This is the first bone of a robot finger, left hand. One actuator bends it, and links pass the bend on. Datum: the knuckle axis; "out" is toward the fingertip.

- Knuckle pin 2.5 mm, fixed in the palm. Room there: 16.6 mm wide, 11.5 mm radius. Bend: 85°.
- Actuator rod, 4 mm thick, pinned (2 mm) 6.5 mm to the gripping side and 6 out; 70 N, 100 at the peak.
- A fixed 2 mm palm pin crosses the whole finger 4.1 mm to the back and 3.7 out. From it a link 1.5 mm thick runs to the next bone.
- Next joint: 2 mm pin, 34 out. The next bone has a tongue 4.6 mm thick that sweeps a radius of 8.1 mm, with a link on each side, out to 4 mm from the middle.
- The second link hangs on a 2 mm pin, 37.8 out.
- No pin may show from the robot's front.
- 400 a year, no moulds.

Most of this bone is room for other things, so I start from the slots. A 4.6 mm slot at the root takes the 4 mm rod between two ears. The palm's fixed pin crosses the bone while the bone turns about the knuckle, so it gets a curved slot, 2.5 mm wide and 86° long, at a radius of 5.5 mm.

At the far end the fork is 8.4 mm wide, for the tongue with a link on each side. In a bone 16 mm wide that leaves cheeks of 3.8 mm. A channel along one side lets the first link through.

The holes for the pins that the bone holds open to the robot's back, and none comes out in front. The joint pin's hole stops 1.8 mm under the front skin. The knuckle hole is 2.8 mm, so the bone turns freely on its pin.

Curved slots inside a round, domed body would take many set-ups to mill. Sintering in PA12 makes them in one go, and the piece is then painted.

The model, in build123d:

```python
"""Finger bone left. The origin lies on the knuckle axis, mid-width; out is -z, the gripping side -x, the robot's front -y."""

import math
from bisect import bisect
from itertools import accumulate
from build123d import *

PRINT_PLAY = 0.25  # round what sits in a printed piece
LEFT = 1
LIMB = Plane((0, 0, 0), x_dir=(0, 0, -1), z_dir=(0, -1, 0))  # rows run down, front is up
CUT = Mode.SUBTRACT
FAR = 400


def sin(degrees):
    return math.sin(math.radians(degrees))


def cos(degrees):
    return math.cos(math.radians(degrees))


def polar(r, degrees):
    return r * cos(degrees), r * sin(degrees)


def section(x, y0, y1, z0, z1, n, mid, slope, side):
    """The outline across X at x: y0 to y1 wide at height mid, z0 to z1 high. n: 2 an ellipse, 3 full, 6 nearly square; (above, below) if they differ. Both halves lean in from mid by slope, the draft."""
    y, half, edges = (y0 + y1) / 2, (y1 - y0) / 2, []
    for high, power in zip((z1 - mid, z0 - mid), n if isinstance(n, tuple) else (n, n)):
        if abs(high) < 1e-6:
            edges.append(Edge.make_line((x, y1, mid), (x, y0, mid)))
            continue
        lean = min(slope * abs(high), 0.6 * half)
        turns = [k * math.pi / 400 for k in range(401)]
        rise = [abs(math.sin(t)) ** (2 / power) if 0 < k < 400 else 0 for k, t in enumerate(turns)]
        fine = [Vector(x, y + (half - lean * r) * math.copysign(abs(math.cos(t)) ** (2 / power), math.cos(t)), mid + high * r) for t, r in zip(turns, rise)]
        run = [0, *accumulate((b - a).length for a, b in zip(fine, fine[1:]))]
        spots = [(bisect(run, s := run[-1] * k / 12) - 1, s) for k in range(1, 12)]
        points = [fine[0], *(fine[i] + (fine[i + 1] - fine[i]) * ((s - run[i]) / (run[i + 1] - run[i])) for i, s in spots), fine[-1]]
        ways = [Vector(0, -lean, way * high).normalized() * (run[-1] / 12) for way in (1, -1)]
        edges.append(Edge.make_spline(points, ways, parameters=list(range(13)), scale=False))
    return Wire([edges[side < 0], Edge.make_line((x, y0, mid), (x, y1, mid))] if side else edges)


def rounded(s, depth, how):
    """Rows that close the end s over depth: a "dome", a barrel about "y" or "z" (which narrows at its tip, for draft), a "wheel" about y with round edges, or "flat" with an edge of that radius."""
    x, y0, y1, z0, z1, n, mid = s
    y, out = (y0 + y1) / 2, []
    for f in (0.12, 0.2, 0.3, 0.4, 0.5, 0.6, 0.7, 0.8, 0.87, 0.93, 0.97, 0.99, 1):
        fy, fz = {"dome": (f, f), "y": (1, f), "wheel": (1 - 0.35 * (1 - f) ** 2, f), "z": (f, 1 - (1 - f) ** 4 * 1.3), "flat": (1, 1)}[how]
        edge = abs(depth) * (1 - f) * (how == "flat")
        out.append((x + depth * (1 - math.sqrt(1 - f * f)), y + (y0 - y) * fy + edge, y + (y1 - y) * fy - edge, mid + (z0 - mid) * fz + edge, mid + (z1 - mid) * fz - edge, n, mid))
    return out


def even(rows):
    """Rows at even steps, on curves that pass through the given ones and never overshoot them: a loft through uneven sections bulges."""
    flat = [(*r[:5], *(r[5] if isinstance(r[5], tuple) else (r[5], r[5])), r[6]) for r in rows]
    steps = [math.hypot(b[0] - a[0], max(abs(v - u) for u, v in zip(a[1:5], b[1:5]))) for a, b in zip(flat, flat[1:])]
    rates = [[(v - u) / h for u, v in zip(a, b)] for a, b, h in zip(flat, flat[1:], steps)]
    slopes = [rates[0], *([2 * p * q / (p + q) if p * q > 0 else 0 for p, q in zip(a, b)] for a, b in zip(rates, rates[1:])), rates[-1]]
    out, count = [], min(max(round(sum(steps) / 15), 20), 40)
    for i in range(count):
        s, k = i * sum(steps) / (count - 1), 0
        while k < len(steps) - 1 and s > steps[k]:
            s, k = s - steps[k], k + 1
        t, h = s / steps[k], steps[k]
        r = [(1 + 2 * t) * (1 - t) ** 2 * a + t * (1 - t) ** 2 * h * p + t * t * (3 - 2 * t) * b + t * t * (t - 1) * h * q for a, b, p, q in zip(flat[k], flat[k + 1], slopes[k], slopes[k + 1])]
        out.append((*r[:5], (r[5], r[6]), r[7]))
    return out


def laid(rows, wall, start, end, past):
    rows = [(*r[:5], r[5] if len(r) > 5 else 2.5, r[6] if len(r) > 6 else (r[3] + r[4]) / 2) for r in rows]
    if wall:
        slope = lambda k, i: (rows[min(k + 1, len(rows) - 1)][i] - rows[max(k - 1, 0)][i]) / (rows[min(k + 1, len(rows) - 1)][0] - rows[max(k - 1, 0)][0])
        rows = [(r[0], *(r[i] + wall * math.hypot(1, slope(k, i)) * (1 if i % 2 else -1) for i in range(1, 5)), *r[5:]) for k, r in enumerate(rows)]
    for way, how in ((1, start), (-1, end)):
        first, rest = (rows[0], rows[1:]) if way > 0 else (rows[-1], rows[-2::-1])
        first = (first[0] + way * (wall if how else -past * bool(wall)), *first[1:])
        rows = ((rounded(first, way * max(how[0] - wall, 1), how[1]) if how else [first]) + rest)[::way]
    return even(rows)


def body(rows, wall=0.0, start=None, end=None, side=0, past=1.0, draft=1.5, at=Plane.XY):
    """A smooth solid along X through rows (x, y0, y1, z0, z1, n, mid); n and mid may be left off; mid = z0 (a flat bottom) is for solid bodies with square or dome ends only.
    start, end: (depth, "dome", "y", "wheel", "z" or "flat") closes that end inside the first or last x, round or with an edge radius, and the next row lies further in than depth; None cuts it square and leaves it open.
    With wall: the room inside, which runs past an open end. side: 1 or -1 gives only what lies above or below mid; a room then reaches 1 past it, so that a half shell is the one less the other. at: where X, Y and Z lie."""
    rows = [(*r[:6], r[6] - side * bool(wall)) for r in laid(rows, wall, start, end, past)]
    near = [(rows[max(k - 1, 0)], rows[min(k + 1, len(rows) - 1)]) for k in range(len(rows))]
    steep = [min(math.hypot(1, max(abs(b[1] - a[1]), abs(b[2] - a[2])) / (b[0] - a[0])), 4) for a, b in near]
    return Solid.make_loft([at * section(*r, math.tan(math.radians(draft)) * s, side) for r, s in zip(rows, steep)])


def plane(axis, at=0):
    """The sketch plane across an axis: X draws (y, z), Y draws (x, z), Z draws (x, y)."""
    return {"X": Plane.YZ.offset(at), "Y": Plane.XZ.offset(-at), "Z": Plane.XY.offset(at)}[axis]


def outline(points):
    """A flat face through corners (u, v) or, rounded, (u, v, radius)."""
    with BuildSketch() as sketch:
        with BuildLine():
            Polyline(*[p[:2] for p in points], close=True)
        make_face()
        for p in points:
            if len(p) > 2 and p[2]:
                fillet(sketch.vertices().sort_by_distance((*p[:2], 0))[0], p[2])
    return sketch.sketch


def circle(d, at=(0, 0)):
    return Pos(*at) * Face(Wire.make_circle(d / 2))


def oblong(u0, u1, v0, v1, r=0):
    return outline([(u0, v0, r), (u1, v0, r), (u1, v1, r), (u0, v1, r)])


def strap(a, da, b, db):
    """Two round ends at a and b, joined by their tangents."""
    way = math.degrees(math.atan2(b[1] - a[1], b[0] - a[0]))
    off = math.degrees(math.acos((da - db) / 2 / math.dist(a, b)))
    at = lambda centre, d, angle: Vector(*centre) + Vector(*polar(d / 2, angle))
    with BuildSketch() as sketch:
        with BuildLine():
            ThreePointArc(at(a, da, way + off), at(a, da, way + 180), at(a, da, way - off))
            Line(at(a, da, way - off), at(b, db, way - off))
            ThreePointArc(at(b, db, way - off), at(b, db, way), at(b, db, way + off))
            Line(at(b, db, way + off), at(a, da, way + off))
        make_face()
    return sketch.sketch


def prism(face, axis, start, end):
    """A face drawn across an axis, drawn out from start to end along it."""
    way = {"X": Vector(1, 0, 0), "Y": Vector(0, 1, 0), "Z": Vector(0, 0, 1)}[axis]
    return Compound([Solid.extrude(plane(axis, start) * f, way * (end - start)) for f in face.faces()])


def pad(face, axis, start, end, mode=Mode.ADD):
    add(prism(face, axis, start, end), mode=mode)


def pocket(face, axis, start, end):
    pad(face, axis, start, end, CUT)


def facing(point, way, across=None):
    """A place at a point, with its z along a way."""
    return Plane(point, x_dir=across, z_dir=way).location


def handed(shape, side):
    """The shape for the left (1), or its mirror image for the right (-1)."""
    return shape if side > 0 else shape.mirror(Plane.YZ)


def cut(*tools):
    add([t for group in tools for t in (group if isinstance(group, list) else [group])], mode=CUT)


def limb(rows, wall=0, side=0, **ends):
    return body(rows, wall, side=side, draft=0, at=LIMB, **ends)


FINGER = [[(0, -10, 10, 8, 3.2), (7, -10, 10, 8, 3), (22, -8.3, 8.3, 7.7, 2.4), (34, -8, 8, 8, 2.4)],
          [(5.5, -7.7, 7.7, 7.7, 2.4), (15, -7.4, 7.2, 7.3, 2.4), (25, -7.2, 7.2, 7.4, 2.3)],
          [(5, -7, 7, 7.1, 2.3), (14, -6.6, 6.4, 6.8, 2.4), (25, -5, 5, 5.5, 2.3)]]
LEVER, STROKE, LINK_ARM, LINK_ANGLE = 6.5, 12, 5.5, -42
BEND = round(2 * math.degrees(math.atan(STROKE / 2 / LEVER)))
LINK_PIN = polar(LINK_ARM, LINK_ANGLE)
DIGIT_LINKS = [(LINK_PIN, polar(LINK_ARM, 180 - LINK_ANGLE), -1), (polar(3.8, -92), polar(5.4, -150), 1)]
DIGIT_TONGUE, LINK_Y, LINK_EYE, DIGIT_FORK, DIGIT_ROOM = 2.3, (2.5, 4), 4.8, 4.2, 11.5  # half the tongue's width; the link's faces, and its eyes; half the fork's gap; free round a knuckle
JOINT_PIN, EYE_PIN, TONGUE_PIN, ANCHOR_PIN = (2, 13, -6), (2, 9, -4.2), (2, 5, -4), (2, 4, 2.5)
TIP_PAD, TIP_PAD_AT, TIP_PAD_SUNK, TIP_PAD_TILT = (9, 6, 1.5), 14.5, 1.3, 9  # the rubber pad: long, wide, thick; along the last bone
ROD_EYE = (-LEVER, -STROKE / 2)


def blind(d, at, tip):
    """The hole for a pin; its knurl takes up what a printed hole strays."""
    return prism(circle(d, at), "Y", tip - 0.2, 50)


def bone_length(digit, k):
    return digit[k][-1][0]


def link_ends(digit, k):
    anchor, (x, z), _ = DIGIT_LINKS[k]
    return anchor, (x, z - bone_length(digit, k))


def tip_pad_at(digit):
    """The floor of the pad's pocket, on the gripping side of a tip."""
    return facing((digit[-1][1][1] + TIP_PAD_SUNK, 0, -TIP_PAD_AT), (-cos(TIP_PAD_TILT), 0, -sin(TIP_PAD_TILT)), (-sin(TIP_PAD_TILT), 0, cos(TIP_PAD_TILT)))


def tip_pad(play=0, high=TIP_PAD[2]):
    long, wide = TIP_PAD[0] / 2 + play, TIP_PAD[1] / 2 + play
    return prism(oblong(-long, long, -wide, wide, 2.5 + play), "Z", 0, high)


def bone_skin(digit, k):
    """Round, and domed about the joints that it holds."""
    rows = [[s, grip, back, -half, half, n] for s, grip, back, half, n in digit[k]]
    root, end = ((r[2] - r[1]) / 2 for r in (rows[0], rows[-1]))
    rows[0][0] -= root * (k == 0)
    rows[-1][0] += end * (k < len(digit) - 1)
    return limb(rows, start=(root, "z") if k == 0 else None, end=(end, "dome"))


def bone_hub():
    """A first bone takes the rod between its ears, and lets the link's anchor pass."""
    way = Wire([Edge.make_circle(LINK_ARM, start_angle=LINK_ANGLE, end_angle=LINK_ANGLE + BEND + 1)])
    pocket(circle(2 * DIGIT_ROOM) + oblong(-12, -4, -13, 0) + oblong(0, 12, -9.5, 0), "Y", -DIGIT_TONGUE, DIGIT_TONGUE)
    pocket(oblong(0, 12, -9.5, 12), "Y", -DIGIT_FORK, -DIGIT_TONGUE)
    cut(prism(Face(way.offset_2d(1.25)), "Y", -FAR, FAR), prism(circle(2.8), "Y", -FAR, FAR), blind(EYE_PIN[0], ROD_EYE, EYE_PIN[2]))


def bone_tongue(digit, k):
    """A later bone stands clear of the one before, and reaches into its fork."""
    clear, pin_at = digit[k - 1][-1][2] + 0.5, DIGIT_LINKS[k - 1][1]
    pocket(circle(2 * clear) + oblong(-12, 0, -clear, 0), "Y", -FAR, FAR)
    pad(circle(12) + circle(5.2, pin_at) + oblong(-4.5, 4.5, -clear - 1, 0), "Y", -DIGIT_TONGUE, DIGIT_TONGUE)
    cut(prism(circle(JOINT_PIN[0] + 0.3), "Y", -FAR, FAR), prism(circle(TONGUE_PIN[0], pin_at), "Y", -FAR, FAR))


def bone_fork(digit, k):
    """The fork for the next bone, and the way for the link that curls it."""
    long, (anchor, pin_at, side) = bone_length(digit, k), DIGIT_LINKS[k]
    arm, reach = math.hypot(*anchor), math.hypot(*pin_at)
    carries = k + 2 < len(digit)  # the anchor of a second link, on the tongue's other side
    pocket(circle(2 * reach + 6.2, (0, -long)) + oblong(-12, 12, -long - 12, -long + 6.5), "Y", -side * (DIGIT_FORK if carries else LINK_Y[0]), side * DIGIT_FORK)
    start, end = link_ends(digit, k)
    bent = strap(polar(arm, math.degrees(math.atan2(anchor[1], anchor[0])) + BEND), 3.6, (pin_at[0], -pin_at[1] - long), 3.6)
    pocket(strap(start, LINK_EYE + 0.6, end, LINK_EYE + 0.6) + strap((arm, 0), 4, (-reach, -long), 4) + bent, "Y", side * DIGIT_TONGUE, side * DIGIT_FORK)
    cut(blind(JOINT_PIN[0], (0, -long), JOINT_PIN[2]))
    if carries:
        x, z = DIGIT_LINKS[k + 1][0]
        cut(blind(ANCHOR_PIN[0], (x, z - long), ANCHOR_PIN[2]))


def digit_bone(digit, k):
    with BuildPart() as bone:
        add(bone_skin(digit, k))
        if k == 0:
            bone_hub()
        else:
            bone_tongue(digit, k)
        if k < len(digit) - 1:
            bone_fork(digit, k)
        else:
            cut(tip_pad(PRINT_PLAY, 5).moved(tip_pad_at(digit)))
    return bone.part


hand = LEFT
shape = digit_bone(FINGER, 0)
hand = hand

with BuildPart() as piece:
    add(handed(shape, hand))

result = piece.part
```
